Carry 400 N m at 200 rpm from a pulley to a boring tool that takes 3,000 N sideways, 350 mm ahead of the nose face, and 2,000 N thrust. In millimetres behind that face, the shaft meets the tool's 140x12 pilot, true to 0.005, and six M16 screws on 235 at 0; a fixed cap at 43, bored 172, with six M10 screws on 215; a 140 seal at 63; a 120 bearing pair from 84 to 200, its M120x2 nut at 215; a 100 pair with discs from 379 to 451, then an M100x2 nut; a 90 seal at 481; an M80x2 shroud at 496; a 75 pulley bush from 532 to 602, keyed 20x63, pulled 4,000 N at 573; and an actuator with four M6 screws on 60 at 614. Bearings fit from the rear, a 25 mm rod passes through, coolant floods the nose; 60 yearly.

The neighbours set most diameters, and strength is ample: if only the 60/46 mm tube under the keyseat carried 400 N m, shear would be 400,000 / 27,800 = 14 N/mm². The shaft is turned from 42CrMo4 bar, deep drilled, nitrided for hard seats and seal lands, and ground.

Behind the nose the main diameters fall from 140 to 75 mm, so the bearings slide on from the rear; the 112 mm body clears the front pair. Tapers of 20 degrees lead the seal lips on. The 267 mm flange throws coolant off, a 170 mm step runs 1 mm clear inside the cap, and six 18 mm holes reach the cap's screws.

At the tail, the 46 mm bore leaves 4 mm of wall inside the M6 threads, whose holes stop 4.5 mm short of the closed keyseat. The pilot's 0.01 mm zone misses the 0.005 mm asked; grinding the nose in its own bearings is not yet planned.

The model, in FreeCAD:

```python
"""Shaft. z = 0 lies 72 mm behind the nose face, where the fixed cap seats on the housing, and z points forward to the nose."""

from math import cos, radians, sin, sqrt, tan
import FreeCAD as App
import Part
from FreeCAD import Vector

LENGTH = 397
CORE = {3: 2.5, 4: 3.3, 6: 5, 8: 6.8, 10: 8.5, 12: 10.2, 16: 14}
NOSE_TAP = (16, 24, 31)
END_TAP = (6, 10, 13)  # stops short of the keyseat
FRONT_BORE = 120
FRONT_W = 28
REAR_BORE = 100
REAR_W = 24
FRONT_SEAL, REAR_SEAL = (140, 165, 12), (90, 120, 12)  # DIN 3760
FRONT_LEAD_D, REAR_LEAD_D, LEAD_ANGLE = 133, 85.5, 20  # DIN 3760 lead-ins for their lips
FRONT_NUT, REAR_NUT = (FRONT_BORE, 155, 30), (REAR_BORE, 130, 26)
SPACER_L, FRONT_RING_L, REAR_RING_L = 60, 15, 12
SEAT_FIT = 0.01  # the inner rings (k5) are tight by so much
FRONT_CAP_T = 29
REAR_CAP_T = 33
SPIGOT_L = 12
CAP_CIRCLE = 215
GAP = 1
MAZE_DEPTH = 7
FRONT_MAZE_D = 170
SHROUD_T = 7
SHROUD_BORE = 80
NOSE_D, NOSE_T, NOSE_CIRCLE = 267, 42, 235
PILOT_D, PILOT_L, ACCESS_D, BODY_D = 140, 12, 18, 112
PUSH_D, PUSH_CIRCLE = 4, 127  # pins through these holes push the front bearings off by their inner rings
SEAT_D, SHAFT_BORE, END_CIRCLE = 75, 46, 60
KEY_W = 20
KEY_H = 12
KEY_L = 63
KEY_IN_SHAFT = 7.5
NOSE_BACK = FRONT_CAP_T + GAP
NOSE_FACE = NOSE_BACK + NOSE_T
FRONT_SET = -SPIGOT_L
FRONT_STEP = FRONT_SET - 2 * FRONT_W - SPACER_L
FRONT_NUT_AT = FRONT_STEP - FRONT_RING_L
REAR_SET = -319
REAR_NUT_AT = REAR_SET - 2 * REAR_W - REAR_RING_L
SHROUD_AT = -LENGTH - REAR_CAP_T + MAZE_DEPTH - GAP
SHAFT_END = -542
KEY_AT = -493
TURNED = -6


def outline(*corners):
    """(radius, z) points from (diameter, z) corners; a third number chamfers that corner."""
    spots, points = [Vector(c[0] / 2, c[1], 0) for c in corners], []
    for k, (corner, spot) in enumerate(zip(corners, spots)):
        if len(corner) == 2:
            points.append(spot)
        else:
            points += [spot + (spots[j % len(spots)] - spot).normalize() * corner[2] for j in (k - 1, k + 1)]
    return [(round(p.x, 4), round(p.y, 4)) for p in points]


def section(points, fillets=()):
    """Half section to revolve about z; fillets are (radius, z, size)."""
    sizes = {(r, z): size for r, z, size in fillets}  # all at square corners
    spots = [Vector(r, 0, z) for r, z in points]
    corners = []
    for k, spot in enumerate(spots):
        size = sizes.get(points[k], 0)
        back = (spots[k - 1] - spot).normalize() * size
        ahead = (spots[(k + 1) % len(spots)] - spot).normalize() * size
        corners.append((spot + back, spot + (back + ahead) * (1 - sqrt(0.5)), spot + ahead, size))
    edges = []
    for k, (start, middle, end, size) in enumerate(corners):
        if size:
            edges.append(Part.Arc(start, middle, end).toShape())
        edges.append(Part.LineSegment(end, corners[(k + 1) % len(corners)][0]).toShape())
    return Part.Face(Part.Wire(edges))


def circle_of(diameter, count, start=0):
    angles = [radians(start + k * 360 / count) for k in range(count)]
    return [Vector(diameter / 2 * cos(a), diameter / 2 * sin(a), 0) for a in angles]


def tap(thread, depth, drilled, spot, way):
    """A blind tapped hole from spot along way: the thread, and the core drill below it."""
    return Part.makeCylinder(thread / 2, depth, spot, way).fuse(
        Part.makeCylinder(CORE[thread] / 2, drilled, spot, way))


UP, DOWN = Vector(0, 0, 1), Vector(0, 0, -1)
ACCESS_HOLES = circle_of(CAP_CIRCLE, 6, -TURNED)
NOSE_HOLES = circle_of(NOSE_CIRCLE, 6, 30)
PUSH_HOLES = circle_of(PUSH_CIRCLE, 3)
END_HOLES = circle_of(END_CIRCLE, 4)
RELIEF_W = 5
RELIEF_DEPTH = 1.7
ROOT_R = 0.5
SHROUD_L, REAR_SHOULDER = MAZE_DEPTH + SHROUD_T, REAR_SET + REAR_RING_L
NUT_THREADS = [(d, at - 1, at - width - 1) for (d, _, width), at in ((FRONT_NUT, FRONT_NUT_AT), (REAR_NUT, REAR_NUT_AT))]
NUT_THREADS.append((SHROUD_BORE, SHROUD_AT - RELIEF_W, SHROUD_AT - SHROUD_L - 2))


def nut_seat(d, start, end):
    root = d - 2 * RELIEF_DEPTH
    return [(root, start + RELIEF_W), (root, start), (d, start, 1), (d, end, 1.3)]


def lip_lead(land, small, end):
    return [(land, end + (land - small) / 2 / tan(radians(LEAD_ANGLE))), (small, end)]


def shaft_outside(stock=0):
    """From the nose to the rear end; stock is left on the diameters and faces that are ground."""
    more = 2 * stock
    front, rear, shroud = (nut_seat(*sizes) for sizes in NUT_THREADS)
    return outline(
        (SHAFT_BORE, NOSE_FACE + stock), (NOSE_D, NOSE_FACE + stock, 0.5), (NOSE_D, NOSE_BACK, 0.5),
        (FRONT_MAZE_D, NOSE_BACK), (FRONT_MAZE_D, NOSE_BACK - MAZE_DEPTH, 0.5),
        (FRONT_SEAL[0] + more, NOSE_BACK - MAZE_DEPTH), *lip_lead(FRONT_SEAL[0] + more, FRONT_LEAD_D + more, FRONT_SET - stock),
        (FRONT_BORE + SEAT_FIT + more, FRONT_SET - stock), (FRONT_BORE + SEAT_FIT + more, front[0][1], 0.5), *front,
        (BODY_D, front[-1][1]), (BODY_D, REAR_SHOULDER - stock, 0.5),
        (REAR_BORE + SEAT_FIT + more, REAR_SHOULDER - stock), (REAR_BORE + SEAT_FIT + more, rear[0][1], 0.5), *rear,
        (REAR_SEAL[0] + more, rear[-1][1]), *lip_lead(REAR_SEAL[0] + more, REAR_LEAD_D + more, SHROUD_AT), *shroud,
        (SEAT_D + more, shroud[-1][1]), (SEAT_D + more, SHAFT_END, 1), (SHAFT_BORE, SHAFT_END))[1:-1]


def shaft_inside(stock=0):
    pilot, floor = PILOT_D - 2 * stock, NOSE_FACE - PILOT_L - 2
    return outline((NOSE_D, NOSE_FACE + stock), (pilot, NOSE_FACE + stock, 1 + 2 * stock), (pilot, floor, 1 - stock), (SHAFT_BORE, floor))[1:]


def shoulder_roots(points):
    """The square inside corners of an outside that runs toward -z, as fillets."""
    return [(*b, ROOT_R) for a, b, c in zip(points, points[1:], points[2:])
            if (a[1] == b[1] and a[0] > b[0] == c[0]) or (b[1] == c[1] and c[0] > b[0] == a[0])]


outside = shaft_outside()
profile = section(outside + [(SHAFT_BORE / 2, SHAFT_END)] + shaft_inside()[::-1], shoulder_roots(outside))
shaft = profile.revolve(Vector(0, 0, 0), UP, 360)

nose = Vector(0, 0, NOSE_FACE)
holes = [tap(*NOSE_TAP, nose + p, DOWN) for p in NOSE_HOLES]
holes += [Part.makeCylinder(ACCESS_D / 2, NOSE_T, nose + p, DOWN) for p in ACCESS_HOLES]  # for the front cap's screws
holes += [Part.makeCylinder(PUSH_D / 2, NOSE_FACE - FRONT_SET, nose + p, DOWN) for p in PUSH_HOLES]
holes += [tap(*END_TAP, Vector(0, 0, SHAFT_END) + p, UP) for p in END_HOLES]

key_floor = KEY_IN_SHAFT - SEAT_D / 2
low, high = KEY_AT - (KEY_L - KEY_W) / 2, KEY_AT + (KEY_L - KEY_W) / 2
a, b = Vector(-KEY_W / 2, key_floor, low), Vector(-KEY_W / 2, key_floor, high)
c, d = Vector(KEY_W / 2, key_floor, high), Vector(KEY_W / 2, key_floor, low)
slot = Part.Wire([
    Part.LineSegment(a, b).toShape(),
    Part.Arc(b, Vector(0, key_floor, KEY_AT + KEY_L / 2), c).toShape(),
    Part.LineSegment(c, d).toShape(),
    Part.Arc(d, Vector(0, key_floor, KEY_AT - KEY_L / 2), a).toShape(),
])
keyseat = Part.Face(slot).extrude(Vector(0, -KEY_H, 0))
keyseat = keyseat.makeFillet(ROOT_R, [e for e in keyseat.Edges if e.CenterOfMass.y > key_floor - 0.01])

result = shaft.cut(holes).cut(keyseat).removeSplitter()
Part.show(result)
```
